Main body of a robot joint, IP54; 1,500 a year. It passes 100 W to the link at up to 105 °C. Stations run forward from the rear mounting face, in mm.

- Rear: cover spigot Ø83.92 × 1.8, foam gasket squeezed to 0.4; six M2 on Ø89.5 from 0°; link's twelve M3 on Ø90 from 15°.
- Stator Ø84.09, 8.2 to 23.2; 3 mm key dowel at 90°, radius 42.7, 2.2 to 12.2.
- Rotor partition Ø83.96; four 4.4 mm ears seated at 4.5, M2 at radius 44.1, at 30°, 150°, 210°, 330°.
- Ring gear: pilot Ø65 g6, 27.2 to 32.2; lugs Ø76.6 seated at 32.2; fourteen equal places at radius 35.5, 3 mm dowels at 0° and 180°, M3 elsewhere.
- Output bearing Ø81 × 5 from 39.2.
- Front ring, bore Ø83, seated at 41.2; its O-ring, 83 × 1 in a gland out to Ø85.4, seals on that face; twelve M3 on Ø90 from 15°.
- Loads: 115 N m at the ring gear; 2,810 N radial or 6,440 N axial at the bearing.
- Outside: Ø110 at most.

Heat and a row of coaxial seats decide this piece. Aluminium 6061-T6 conducts well, and turning from tube wastes little of the middle. Two chuckings make the seats; milling adds pockets and threads, and black anodising protects it.

The 84 mm bore grips the stator by 0.09 mm. Even against a rigid stator that is 0.09 / 84 × 69,000 = 74 MPa. Near 105 °C most of the grip is gone, so the dowel holds the torque.

A 5 mm web takes the ring gear's pilot and gives its M3 screws 5 mm of thread. The bearing seat, 80.97 mm, covers 4 of the bearing's 5 mm. It ends in a collar 2 mm high, whose 82.92 mm outside centres the front ring.

A rear land, 0.4 mm high, takes the link's pull and limits the gasket's squeeze. It breaks off where the gasket rounds the ears and the key. Twelve pockets, 8.5 mm deep, save mass between the front screws.

The model, in CadQuery:

```python
"""Housing.

Sizes that end in _AT are stations from the rear cover's rear face, 7.8 mm behind the brief's rear mounting face.
The model's z = 0 is the gasket's seat, 0.4 mm in front of that mounting face; +z runs forward.
"""

import math
import cadquery as cq

OUTSIDE_D = 96.5
EDGE, LEAD_IN = 0.3, 0.5
PITCH = {2: 0.4, 2.5: 0.45, 3: 0.5, 4: 0.7, 5: 0.8}
PIN_D = 3
DRILL_POINT = 140
BAND_D = 95.5
RIM_AT = 6
RIM_T = 1.8
MOUNT_PCD = 90
MOUNT_N = 12
MOUNT_START = 15
MOUNT_DEPTH = 7  # M3
COVER_SCREW_PCD = 89.5
COVER_SCREW_N = 6
COVER_SCREW_DEPTH = 7
RECESS_PLAY = 0.1
GASKET_GAP = 0.4
HOUSING_AT = RIM_AT + RIM_T + GASKET_GAP
LAND_BORE, LAND_BREAK_W = 87.8, 12  # the cover and the robot's link bear on this land, not on the gasket
BAND_END_AT, WAIST_AT, WAIST_D = 16, 37.5, 92.5
SIDE_POCKET_W, SIDE_POCKET_END_AT, SIDE_POCKET_FLOOR = 3, 36.5, 45.3
SIDE_POCKETS = ((0, 17), (90, 9), (180, 17), (270, 9))  # angle, length
FRONT_RING_AT = 49
FRONT_SCREW_DEPTH = 5.8
STATOR_STOP_D, RELIEF_D, RELIEF_AT, WEB_AT, LUG_AT = 82, 88, 32, 35, 40
HOUSING_HOLLOW, HOUSING_HOLLOW_DEPTH = (44.9, (4, 13, 1.9)), 8.5  # weight-saving pockets between the front screws: radius, size
COLLAR_D, COLLAR_L, COLLAR_PLAY = 83, 2, 0.08  # it carries the main bearing's bore on into the front ring, and is that ring's pilot
KEY_ANGLE, KEY_R, KEY_AT, KEY_L = 90, 42.7, 10, 10  # one dowel in the bore's wall clocks stator and partition
EAR_ANGLES = (30, 150, 210, 330)
EAR_R = 44.1
EAR_W = 4.4
EAR_BLEND = 1.1
EAR_SCREW_DEPTH = 4.8
STATOR_D = 84
STATOR_AT = 16
STACK = 15
PARTITION_AT = 10.4
PARTITION_T = 1.9
RING2_D = 65
LUG_N = 14
LUG_HOLE_R = 35.5
RING_PIN_DEPTH = 3
RING_PIN_SEAT = 2.98
MAIN_D = 81
MAIN_AT = 47
MAIN_OUTER_LAND = 77
MAIN_FIT = 0.03  # at 20 C the seat is this much smaller than the bearing; near 55 C they are size for size


def polar(r, angle):
    return r * math.cos(math.radians(angle)), r * math.sin(math.radians(angle))


def spaced(count, start=0):
    return [start + 360 * k / count for k in range(count)]


def chamfered(points):
    """The corners of a closed half section; (r, z, c) has a chamfer of c."""
    corners = []
    for k, (r, z, *chamfer_size) in enumerate(points):
        if not chamfer_size:
            corners.append((r, z))
            continue
        for other in (points[k - 1], points[(k + 1) % len(points)]):
            share = chamfer_size[0] / math.dist((r, z), other[:2])
            corners.append((r + (other[0] - r) * share, z + (other[1] - z) * share))
    return corners


def drilled_depth(thread, depth):
    return depth + 2 * PITCH[thread]


def point_length(d):
    return d / 2 / math.tan(math.radians(DRILL_POINT / 2))


def blind_hole(d, depth, drill, drill_depth, mouth):
    """A tapped or reamed hole with its chamfer and drill point, from z = 0 downward."""
    return (
        cq.Workplane("XZ")
        .polyline([(0, 0), (d / 2 + mouth, 0), (d / 2, -mouth), (d / 2, -depth), (drill / 2, -depth),
                   (drill / 2, -drill_depth), (0, -drill_depth - point_length(drill))])
        .close()
        .revolve(360, (0, 0, 0), (0, 1, 0))
    )


THREAD_MOUTH, REAM_STOCK, REAM_ROOM = 0.1, 0.2, 0.6


def tapped_hole(thread, depth):
    return blind_hole(thread, depth, thread - PITCH[thread], drilled_depth(thread, depth), THREAD_MOUTH)


def reamed_hole(d, depth):
    return blind_hole(d, depth, round(d - REAM_STOCK, 1), depth + REAM_ROOM, EDGE)


def at_each(points, tool):
    """A copy of the tool at each point of a workplane."""
    return points.eachpoint(lambda loc: tool.val().moved(loc), True)


def rounded_bar(length, width, corner, height):
    return cq.Workplane("XY").box(length, width, height, centered=(True, True, False)).edges("|Z").fillet(corner)


def radial_bars(angles, inner, outer, width, corner, height):
    places = [cq.Location((*polar((inner + outer) / 2, angle), 0), (0, 0, 1), angle) for angle in angles]
    return at_each(cq.Workplane("XY").pushPoints(places), rounded_bar(outer - inner, width, corner, height))


GASKET_AT = RIM_AT + RIM_T
EAR_SEAT_AT, COLLAR_END_AT = PARTITION_AT + PARTITION_T, FRONT_RING_AT + COLLAR_L
HOUSING_SECTION = [
    (STATOR_D / 2, HOUSING_AT, EDGE), (LAND_BORE / 2, HOUSING_AT), (LAND_BORE / 2, GASKET_AT), (BAND_D / 2, GASKET_AT, LEAD_IN),
    (BAND_D / 2, BAND_END_AT), (WAIST_D / 2, WAIST_AT),
    (OUTSIDE_D / 2, WAIST_AT + (OUTSIDE_D - WAIST_D) / 2), (OUTSIDE_D / 2, FRONT_RING_AT, EDGE), ((COLLAR_D - COLLAR_PLAY) / 2, FRONT_RING_AT),
    ((COLLAR_D - COLLAR_PLAY) / 2, COLLAR_END_AT, EDGE), ((MAIN_D - MAIN_FIT) / 2, COLLAR_END_AT, EDGE),
    ((MAIN_D - MAIN_FIT) / 2, MAIN_AT), (MAIN_OUTER_LAND / 2, MAIN_AT, EDGE), (MAIN_OUTER_LAND / 2, LUG_AT), (RING2_D / 2, LUG_AT, LEAD_IN),
    (RING2_D / 2, WEB_AT, EDGE), (STATOR_STOP_D / 2, WEB_AT), (STATOR_STOP_D / 2, STATOR_AT + STACK), (STATOR_D / 2, STATOR_AT + STACK)]
KEY_XY = polar(KEY_R, KEY_ANGLE)
LAND_BREAK_ANGLES = (*EAR_ANGLES, KEY_ANGLE)
RING_PIN_XY = [polar(LUG_HOLE_R, angle) for angle in spaced(2)]
RING_SCREW_XY = [polar(LUG_HOLE_R, angle) for angle in spaced(LUG_N) if angle % 180]


def ear_pockets():
    corner = EAR_W / 2 + RECESS_PLAY
    return radial_bars(EAR_ANGLES, STATOR_D / 2 - EAR_W, EAR_R + corner, EAR_W + 2 * EAR_BLEND, corner, EAR_SEAT_AT - HOUSING_AT)


def land_breaks():
    """Where the gasket goes round the ear pockets and the key."""
    return radial_bars(LAND_BREAK_ANGLES, (STATOR_D - LAND_BREAK_W) / 2, (BAND_D + LAND_BREAK_W) / 2, LAND_BREAK_W,
                       0.35 * LAND_BREAK_W, GASKET_GAP).translate((0, 0, -GASKET_GAP))


def hollows(radius, size, depth, count=MOUNT_N):
    return at_each(cq.Workplane("XY").polarArray(radius, 0, 360, count), rounded_bar(*size, depth))


def level(station):
    """A workplane at a station, facing forward."""
    return cq.Workplane("XY", origin=(0, 0, station - HOUSING_AT))


def rear_level(station):
    """A workplane at a station, facing rearward."""
    return cq.Workplane(cq.Plane((0, 0, station - HOUSING_AT), (1, 0, 0), (0, 0, -1)))


corners = [(r, z - HOUSING_AT) for r, z in chamfered(HOUSING_SECTION)]
waist = corners.index((WAIST_D / 2, WAIST_AT - HOUSING_AT))
housing = (
    cq.Workplane("XZ")
    .polyline(corners[waist:] + corners[:waist])
    .tangentArcPoint(corners[waist], relative=False)
    .close()
    .revolve(360, (0, 0, 0), (0, 1, 0))
    .cut(level(RELIEF_AT).circle(RELIEF_D / 2).extrude(WEB_AT - RELIEF_AT))
    .cut(land_breaks())
    .cut(ear_pockets())
    .cut(level(HOUSING_AT).pushPoints([KEY_XY]).circle(PIN_D / 2).extrude(KEY_AT + KEY_L - HOUSING_AT))
    .cut(level(WEB_AT).pushPoints(RING_SCREW_XY).circle(3 / 2).extrude(LUG_AT - WEB_AT))  # M3
    .cut(at_each(level(LUG_AT).pushPoints(RING_PIN_XY), reamed_hole(RING_PIN_SEAT, RING_PIN_DEPTH)))
    .cut(hollows(*HOUSING_HOLLOW, HOUSING_HOLLOW_DEPTH).translate((0, 0, FRONT_RING_AT - HOUSING_AT - HOUSING_HOLLOW_DEPTH)))
)

for angle, length in SIDE_POCKETS:
    floor = cq.Plane((*polar(SIDE_POCKET_FLOOR, angle), SIDE_POCKET_END_AT - length / 2 - HOUSING_AT), (0, 0, 1), (*polar(1, angle), 0))
    housing = housing.cut(cq.Workplane(floor).slot2D(length, SIDE_POCKET_W).extrude(OUTSIDE_D / 2 - SIDE_POCKET_FLOOR))

housing = (
    housing
    .cut(at_each(rear_level(GASKET_AT).polarArray(MOUNT_PCD / 2, MOUNT_START, 360, MOUNT_N), tapped_hole(3, MOUNT_DEPTH)))
    .cut(at_each(rear_level(GASKET_AT).polarArray(COVER_SCREW_PCD / 2, 0, 360, COVER_SCREW_N), tapped_hole(2, COVER_SCREW_DEPTH)))
    .cut(at_each(rear_level(EAR_SEAT_AT).pushPoints([polar(EAR_R, angle) for angle in EAR_ANGLES]), tapped_hole(2, EAR_SCREW_DEPTH)))
    .cut(at_each(level(FRONT_RING_AT).polarArray(MOUNT_PCD / 2, MOUNT_START, 360, MOUNT_N), tapped_hole(3, FRONT_SCREW_DEPTH)))
)

result = housing
```
